Design the rocking arm that joins a drive wheel and a caster on one side of a 1,000 kg warehouse robot. Heights are from the floor, lengths from the wheel's axle.

- Wheel: axle 100 up. Its hub reducer has a 120 pilot and six M8 threads on a 140 circle; the motor passes through the pilot's bore. The tyre's middle runs 55 outboard of the reducer's mounting face.
- Pivot: 270 behind, 65 up; a welded-in tube with a 35 spigot.
- Caster: swivel 450 behind and 15 outboard of the reducer's mounting face, trail 30, under a welded steel pad that lies between 128 and 140 up. The pad ends 62 ahead of the swivel, with two prongs 50 longer to embrace the arm.
- Swing 2 degrees each way; a rubber stop over the axle, 30 across, has its face 192 up.
- A cross wall 145 to 150 behind the axle has an opening 137 high.
- Worst load: 10.0 kN down at the pivot, 6.0 of it on the caster and 4.0 on the wheel.
- 400 a year.

The reducer's seat, the pivot's hole and the pad's welds can lie on one upright plate, so the arm is a single piece of S355, laser-cut. The pilot, the reducer's holes and its seat on the plate's outer face are machined in one setting after the tube and pad are welded on, because the seat sets the axle's direction, and the axle must end up parallel to the pivot. The seat is skimmed 160 across and 0.5 deep, square to the tube's bore: left as rolled, a face 0.5 out of true over that width would tilt the axle by 0.18 degree. The swivel then lies 15.5 outboard of the seat, 0.5 more than asked, and within the 1 either way that is usual for a weldment of this size. The laser cuts the arms of both sides alike; the program draws the right one, and the left one has its seat on the other face.

Twist sets the thickness. At 15 the wheel's load acts 62 from the plate's middle: 4.0 kN x 62 = 248 N m, which turns the 96 high waist by about 0.3 degrees between pivot and hub. A 10 plate would give 1 degree and tilt the tyre. The caster's load acts 22.5 outboard of the plate's middle, or 52.5 with its trail swung outward: 6.0 kN x 52.5 = 315 N m, but over the 50 or so between the pivot's tube and the prongs that turns the tail by only about 0.1 degree. Bending is mild: 6.0 kN x 180 = 1.1 kN m at the pivot's hole, about 55 MPa.

The top edge over the axle is at 182, so it meets the stop after 2 degrees. Behind the wheel it drops to 122, to pass the cross wall with room to swing. The tail lies on the pad as a rib up to 24 high, and its lower edge steps down ahead of the pad, between the prongs, for long welds.

The part in CadQuery (millimetres):

```python
"""Wheel carrier. The rocker's arm, from the drive wheel to the rear caster: x runs forward from the wheel's axle, y is the height over the floor, z = 0 its middle.
The right one, whose outer face is up; the left one has the reducer's seat on the other face."""

import cadquery as cq

ARCH_X = 115
CASTER_X = 450
CASTER_H = 128
CASTER_ARCH_Z = 88
WHEEL_D = 200
HUB_PILOT_D = 120
HUB_PCD = 140
HUB_SEAT_D = 160
HUB_SEAT_DEPTH = 0.5  # skimmed after welding, in one setting with the pilot and the reducer's holes
CARRIER_T = 15
CARRIER_X = 84
CARRIER_LOW = 26
CARRIER_HIGH = 182
CARRIER_R = 10
ROCKER_WAIST = 122
PIVOT_X = 270
PIVOT_Z = 65
ROCKER_KNEE_X = 260
SPIGOT_PLAY = 0.4
PIVOT_SPIGOT_D = 35
CASTER_PAD_T = 12
CASTER_PAD_NOSE = 62
PAD_RIB = 24
CLEAR = {3: 3.4, 4: 4.5, 5: 5.5, 6: 6.6, 8: 9, 10: 11, 12: 13.5}

AXLE = (0, WHEEL_D / 2)

pad_x, pad_top, cut = CASTER_PAD_NOSE - CASTER_X, CASTER_H + CASTER_PAD_T, 38
upper = [(CARRIER_X, CARRIER_HIGH - cut), (CARRIER_X - cut, CARRIER_HIGH), (cut - CARRIER_X, CARRIER_HIGH), (-ARCH_X - 10, ROCKER_WAIST),
         (-ROCKER_KNEE_X, ROCKER_WAIST), (pad_x + cut, pad_top + PAD_RIB), (pad_x - 15, pad_top + PAD_RIB)]
fork = [(-CASTER_X - 25, pad_top + 8), (-CASTER_X - 25, pad_top), (pad_x, pad_top)]
lower = [(pad_x, CASTER_H - 20), (pad_x + 25, CASTER_ARCH_Z), (-PIVOT_X - 30, CARRIER_LOW), (CARRIER_X - cut, CARRIER_LOW), (CARRIER_X, CARRIER_LOW + cut)]

carrier = (
    cq.Workplane("XY")
    .polyline(upper + fork + lower)
    .close()
    .extrude(CARRIER_T / 2, both=True)
    .edges("|Z")
    .filter(lambda e: (round(e.Center().x), round(e.Center().y)) not in fork)
    .fillet(CARRIER_R)
)
carrier = (
    carrier.faces(">Z")
    .workplane(origin=(*AXLE, 0))
    .cboreHole(HUB_PILOT_D, HUB_SEAT_D, HUB_SEAT_DEPTH)
    .polarArray(HUB_PCD / 2, 0, 360, 6)
    .hole(CLEAR[8])
    .pushPoints([(-PIVOT_X, PIVOT_Z - AXLE[1])])
    .hole(PIVOT_SPIGOT_D + SPIGOT_PLAY)
)

result = carrier
```
